A toothed belt turns the hollow input shaft of a robot's elbow reducer. Design the pulley on that shaft.

Datum: the shaft's upper end face; the axis is vertical.
- Shaft: 30 mm outside, 21 mm bore, six M3 threads on a 25.5 mm circle, 10 mm deep.
- Belt: HTD 5M, 12 mm wide, 300 mm long, its middle 21 mm above the datum. The motor's pulley has 32 teeth, 70 mm away, and the ratio is 1:1.
- A 20 mm tube full of cables, turning only slowly, stands in the bore. Once the pulley is screwed on, a 26 mm mouth is pressed over the tube's top end; it begins 31.5 mm up.
- The guard round the belt is 59 mm wide inside.
- The belt is dropped on from above.
- Peak torque 1.9 N m, about 75 N of belt pull; 3,100 rpm.
- Dry, greased surroundings. Yearly need: 300.

The ratio gives 32 teeth. The pulley is turned from 6061-T6, drilled and grooved in one set-up, then anodised.

The belt runs well above the shaft's end, so the teeth stand on a 36 mm hub and span 14 to 28 mm. A 2 mm skirt fits over the shaft's 30 mm outside. It centres the pulley and bears the belt's pull, so the screws only clamp.

The bore stays at 21 mm, 0.5 mm clear of the tube. That leaves 0.65 mm of metal between it and the 3.2 mm screw holes, the part's weak spot. Small-head M3 screws of 4.5 mm just stay outside the bore. A 33 mm pocket sinks them to 17 mm above the shaft, where 25 mm screws reach 8 mm of thread.

On a vertical shaft the belt tends to drop, so a 55 mm flange lies under it. The top is left open for fitting the belt.

The part in CadQuery (millimetres):

```python
"""Elbow pulley."""

from math import cos, pi, radians, sin, sqrt
import cadquery as cq

LEAD_IN, BREAK = 0.5, 0.3


def circle(pcd, count):
    turns = [radians(360 * k / count) for k in range(count)]
    return [(pcd / 2 * cos(t), pcd / 2 * sin(t)) for t in turns]


def section(*steps):
    """Half section of a round piece as (radius, z), from corners (diameter, z) or (diameter, z, chamfer)."""
    plain, points = [cq.Vector(s[0] / 2, s[1]) for s in steps], []
    for k, (step, here) in enumerate(zip(steps, plain)):
        beside = (plain[k - 1], plain[(k + 1) % len(plain)])
        points += [here + (other - here).normalized() * step[2] for other in beside] if len(step) > 2 else [here]
    return [(round(p.x, 4), round(p.y, 4)) for p in points]


SHOULDER_DROP, SHOULDER_TOP = 32, 24
ELBOW_DROP, ELBOW_TOP = 20, 31
ELBOW_SHAFT, ELBOW_BORE, ELBOW_PULLEY_PCD = 30, 21, 25.5
PULLEY_SCREWS = 6
BELT_PITCH, BELT_OFFSET, BELT_GROOVE, BELT_DEPTH, BELT_TIP, BELT_FACE = 5, 0.57, 3.3, 2.15, 0.45, 14
TEETH = 32
TIP_D = round(TEETH * BELT_PITCH / pi - 2 * BELT_OFFSET, 2)

ARM_H = 63
COLUMN_H = 176
FLANGE_T = 6
ELBOW_RING_T = 9
NECK_H = 50
SHOULDER_RING_T = 8
PLATE_T = 15
QUILL_OUT = 84
Z_TIP = 0
Z_OUTER = Z_TIP + QUILL_OUT
Z_COLUMN = Z_OUTER + ARM_H
Z_FLANGE = Z_COLUMN + COLUMN_H
Z_ELBOW = Z_FLANGE + FLANGE_T + ELBOW_DROP
Z_INNER = Z_ELBOW + ELBOW_RING_T
Z_NECK = Z_INNER + ARM_H
Z_SHOULDER = Z_NECK + NECK_H + SHOULDER_DROP
Z_PLATE = Z_SHOULDER + SHOULDER_RING_T
Z_BOX = Z_PLATE + PLATE_T
STAND_H = 36
MOTOR_PLATE_T = 5
Z_SHOULDER_MOTOR = Z_BOX + STAND_H
Z_ELBOW_MOTOR = Z_NECK + MOTOR_PLATE_T
RIM_T = 1.5
RIM_H = 2.5
RIM_D = round(TIP_D + 2 * RIM_H)
PULLEY_SEAT = 2
JOINT_BELT_Z = -32
Z_JOINT_BELTS = (Z_SHOULDER_MOTOR + JOINT_BELT_Z, Z_ELBOW_MOTOR + JOINT_BELT_Z)


def face_pulley_section(z, seat, hub, bore, pocket, web):
    """A pulley that is screwed onto an end face at z = 0, with its flange toward that face."""
    top = z + BELT_FACE
    back = [(hub, -PULLEY_SEAT, BREAK), (hub, z - RIM_T), (RIM_D, z - RIM_T, BREAK)]
    inside = [(pocket, top, BREAK), (pocket, web), (bore, web, BREAK)]
    return section((bore, 0, BREAK), (seat, 0), (seat, -PULLEY_SEAT, LEAD_IN), *back, (RIM_D, z, BREAK), (TIP_D, z), (TIP_D, top, BREAK), *inside)


SHOULDER_TEETH_Z = Z_JOINT_BELTS[0] - Z_SHOULDER - SHOULDER_TOP
ELBOW_TEETH_Z = Z_JOINT_BELTS[1] - Z_ELBOW - ELBOW_TOP
JOINT_WEB = SHOULDER_TEETH_Z + BELT_FACE
ELBOW_PULLEY = face_pulley_section(ELBOW_TEETH_Z, ELBOW_SHAFT, 36, ELBOW_BORE, 33, JOINT_WEB)


def groove_centres():
    """Centres of a groove's round floor, on +x, and of the round on the tooth tip beside it."""
    rim = TIP_D / 2
    floor, crest, apart = rim - BELT_DEPTH + BELT_GROOVE / 2, rim - BELT_TIP + 0.05, BELT_GROOVE / 2 + BELT_TIP
    x = (floor**2 + crest**2 - apart**2) / (2 * floor)
    return cq.Vector(floor, 0), cq.Vector(x, sqrt(crest**2 - x**2))


def grooves(z):
    floor, tip = groove_centres()
    inward, outward = (floor - tip).normalized(), tip.normalized()
    flank, crest = tip + inward * BELT_TIP, tip + outward * BELT_TIP
    middle = tip + (inward + outward).normalized() * BELT_TIP
    groove = (
        cq.Workplane("XY")
        .moveTo(flank.x, flank.y)
        .threePointArc((floor.x - BELT_GROOVE / 2, 0), (flank.x, -flank.y))
        .threePointArc((middle.x, -middle.y), (crest.x, -crest.y))
        .lineTo(crest.x + 1, 0)
        .lineTo(crest.x, crest.y)
        .threePointArc((middle.x, middle.y), (flank.x, flank.y))
        .close()
        .extrude(BELT_FACE)
        .val()
    )
    return (
        cq.Workplane("XY", origin=(0, 0, z))
        .polarArray(0, 0, 360, TEETH)
        .eachpoint(lambda loc: groove.moved(loc), combine=False)
    )


screw_holes = (
    cq.Workplane("XY")
    .pushPoints(circle(ELBOW_PULLEY_PCD, PULLEY_SCREWS))
    .circle(3.2 / 2)
    .extrude(JOINT_WEB)
)

result = (
    cq.Workplane("XZ")
    .polyline(ELBOW_PULLEY)
    .close()
    .revolve(360, (0, 0, 0), (0, 1, 0))
    .cut(grooves(ELBOW_TEETH_Z))
    .cut(screw_holes)
)
```
